On top of a pool robot, water leaves upward from a propeller. This part keeps fingers out and lets the stream pass.

Datum: the top face of the outlet's collar, on its axis.

- Collar: bore 79.8 mm, outside about 86 mm.
- Two bosses, 8.5 mm across, 49 mm to each side of the axis, level with the collar, with 3.4 mm holes for 4.2 mm screws.
- The propeller's hub ends 14 mm below the datum, and the duct round it 2.6 mm below.
- A child's test finger, 5.6 mm across, must not pass anywhere.
- Flow: 13 m³/h, with as little loss as possible.
- At most 11 mm may stand above the datum, which lies 189 mm up on a robot 200 mm high.
- Full sun and chlorinated water. It comes off with a screwdriver when the propeller has to be cleared.
- 40,000 are needed each year.

Safety sets the slots and flow sets everything between them. Five rings, 1.7 mm thick, stand 6.5 mm apart round a 6 mm centre. The gaps are 5 mm at most, so a 5.6 mm finger stops. Eight spokes, 2.4 mm wide, tie the rings together.

About 2,900 mm² stays open, and 13 m³/h passes at 1.25 m/s. The bars are thin across the stream and 7 mm deep along it, which gives stiffness without blocking more water.

The cover is injection moulded in ASA for the sun, with the grille at the top of an 11 mm high rim. A ring below the rim enters the collar by 2.2 mm with about 0.25 mm a side and centres the cover, still 0.4 mm above the duct. Two ears, 3 mm thick, take the screws.

The part in CadQuery (millimetres):

```python
"""Outlet cover."""

import math
import cadquery as cq

WALL, DRAFT = 3, 0.6
CLEAR = 4.6
BOSS = 8.6
OUTLET_D = 80
OUTLET_H = 11
OUTLET_EARS = 49
GRILLE_PITCH, GRILLE_H = 13, 7  # its slots are 5 wide; a child's finger is 5.6


def lean(height, degrees=DRAFT):
    return abs(height) * math.tan(math.radians(degrees))


def turned(*profile):
    """Revolves (radius, z) corners about z."""
    return cq.Workplane("XZ").polyline(profile).close().revolve(360, (0, 0, 0), (0, 1, 0))


def ring(bore_d, d, z0, z1):
    """A round wall that thins from z0 to z1."""
    e = lean(z1 - z0)
    return turned((bore_d / 2, z0), (d / 2, z0), (d / 2 - e, z1), (bore_d / 2 + e, z1))


def peg(d, z0, z1):
    """A drafted boss, at its full size on z0."""
    return turned((0, z0), (d / 2, z0), (d / 2 - lean(z1 - z0), z1), (0, z1))


cover = turned(
    (OUTLET_D / 2 - 2, 0),
    (OUTLET_D / 2 + 3, 0),
    (OUTLET_D / 2 + 3, 2),
    (OUTLET_D / 2 + 1, 3),
    (OUTLET_D / 2 + 0.2, OUTLET_H - 1),
    (OUTLET_D / 2 - 0.8, OUTLET_H),
    (OUTLET_D / 2 - 2.2, OUTLET_H),
    (OUTLET_D / 2 - 2.3, OUTLET_H - GRILLE_H),
)
cover = cover.union(
    turned(
        (OUTLET_D / 2 - 2, 0),
        (OUTLET_D / 2 - 0.35, 0),
        (OUTLET_D / 2 - 0.6, -2.2),
        (OUTLET_D / 2 - 1.95, -2.2),
    )
)  # pilot

for d in range(GRILLE_PITCH, OUTLET_D - GRILLE_PITCH, GRILLE_PITCH):
    cover = cover.union(ring(d - 1.7, d + 1.7, OUTLET_H - GRILLE_H, OUTLET_H))

bar = (
    cq.Workplane("XY", origin=(0, 0, OUTLET_H - GRILLE_H))
    .rect(OUTLET_D - 2.8, 2.4)
    .extrude(GRILLE_H, taper=DRAFT)
)
for angle in (22.5, 67.5, 112.5, 157.5):
    cover = cover.union(bar.rotate((0, 0, 0), (0, 0, 1), angle))
cover = cover.union(peg(6, OUTLET_H - GRILLE_H, OUTLET_H))

ear = (
    cq.Workplane("XY")
    .placeSketch(cq.Sketch().rect(14, BOSS + 2).vertices().fillet(4))
    .extrude(WALL, taper=DRAFT)
    .translate((OUTLET_EARS - 1.5, 0, 0))
)
cover = cover.union(ear).union(ear.rotate((0, 0, 0), (0, 0, 1), 180))
cover = cover.cut(
    cq.Workplane("XY")
    .pushPoints([(OUTLET_EARS, 0), (-OUTLET_EARS, 0)])
    .circle(CLEAR / 2)
    .extrude(WALL)
)

result = cover
```
